Thirty-seven of these sit round a fan wheel that turns at up to 814 rpm and throws air outward, leaning forward at the tip. Measured from the wheel's axis, each may use the room between radii 130 and 162 mm. Two steel end rings, 1.2 mm thick, stand 315 mm apart between their inner faces. A steel disc, 1.5 mm thick, drives the wheel from the middle of that length. Rings and disc are slotted to suit the blade, and the blade itself must set their distances. Inlet rings stand close outside the end rings, so little may stick out there. The air is damp and the wheel is balanced after assembly. At 300 fans a year that makes 11,100.

At 11,100 a year a simple press tool pays, so the shape keeps to what one tool can form: a strip of 0.91 mm galvanised steel with a single 19 mm radius through 90°, and short flats of 3 and 2 mm at its edges.

The blade locates its neighbours. Half of the inner edge is cut back 2 mm, and the disc slides on until it meets this step at mid-length. A small lug is then staked over it. At the ends, shoulders 315 mm apart stop the rings, and an 8 mm tab passes through each ring and is clinched flat, standing out only 0.9 mm. No welds means no heat to pull the wheel out of true.

A blade weighs about 80 g, so at 814 rpm it pulls outward with 0.08 × 0.15 × 85² = 87 N, shared by disc and rings.

The model, in CadQuery:

```python
"""Blade. Its tabs are clinched over the end rings, and a lug is staked over the centre disc.

The wheel's axis is parallel to z, through x = -129.9, y = -81.6; z = 0 is at mid-length.
"""

from math import cos, radians
import cadquery as cq

T_BLADE = 0.91
T_SKIN = 1.21
T_FRAME = 1.52
BLADE_L = 315
BLADE_R = 19
BLADE_FLATS = (3, 2)
BLADE_STEP, BLADE_LUG, TAB_W, TAB_FOOT = 2, 1.5, 8, 3
WHEEL_D = 328

BLADE_LEGS = [BLADE_R + flat for flat in BLADE_FLATS]
crest, ring = BLADE_R * (1 - 2 ** 0.5), BLADE_L / 2 + T_SKIN


def blade_strip(length, width=WHEEL_D):
    """Curved through 90 degrees and trimmed to `width`; the origin is where its two flats would meet."""
    root, tip = [leg * cos(radians(45)) for leg in BLADE_LEGS]
    bend, t = BLADE_R * cos(radians(45)), T_BLADE * cos(radians(45))
    return (
        cq.Workplane("XY")
        .moveTo(-root, -root)
        .lineTo(-bend, -bend)
        .threePointArc((0, crest), (bend, -bend))
        .lineTo(tip, -tip)
        .lineTo(tip + t, t - tip)
        .lineTo(bend + t, t - bend)
        .threePointArc((0, crest + T_BLADE), (-bend - t, t - bend))
        .lineTo(-root - t, t - root)
        .close()
        .extrude(length / 2, both=True)
        .intersect(cq.Workplane("XY").box(width, WHEEL_D, length))
    )


def blade_blank(proud=T_BLADE + TAB_FOOT):
    """The centre disc seats on the step in its root, and the end rings on the shoulders beside its tabs."""
    step = (
        cq.Workplane("XY")
        .box(WHEEL_D, WHEEL_D, BLADE_L, centered=(False, True, False))
        .translate(((BLADE_STEP - BLADE_LEGS[0]) * cos(radians(45)) - WHEEL_D, 0, 0))
    )
    tabs = blade_strip(BLADE_L + 2 * (T_SKIN + proud), TAB_W)
    return blade_strip(BLADE_L).cut(step).union(tabs)


blade = blade_blank(T_BLADE)

foot_h = TAB_FOOT + T_BLADE / 2
for s in (-1, 1):
    foot = (
        cq.Workplane("XY")
        .box(TAB_W, foot_h, T_BLADE)
        .translate((0, crest + T_BLADE / 3 - foot_h / 2, s * (ring + T_BLADE / 2)))
    )
    blade = blade.union(foot)

lug = (
    cq.Workplane("XY")
    .box(2 * BLADE_LUG, T_BLADE, BLADE_LUG, centered=False)
    .translate((BLADE_STEP - BLADE_LUG - BLADE_LEGS[0], 0, T_FRAME))
    .rotate((0, 0, 0), (0, 0, 1), 45)
)

result = blade.union(lug)
```
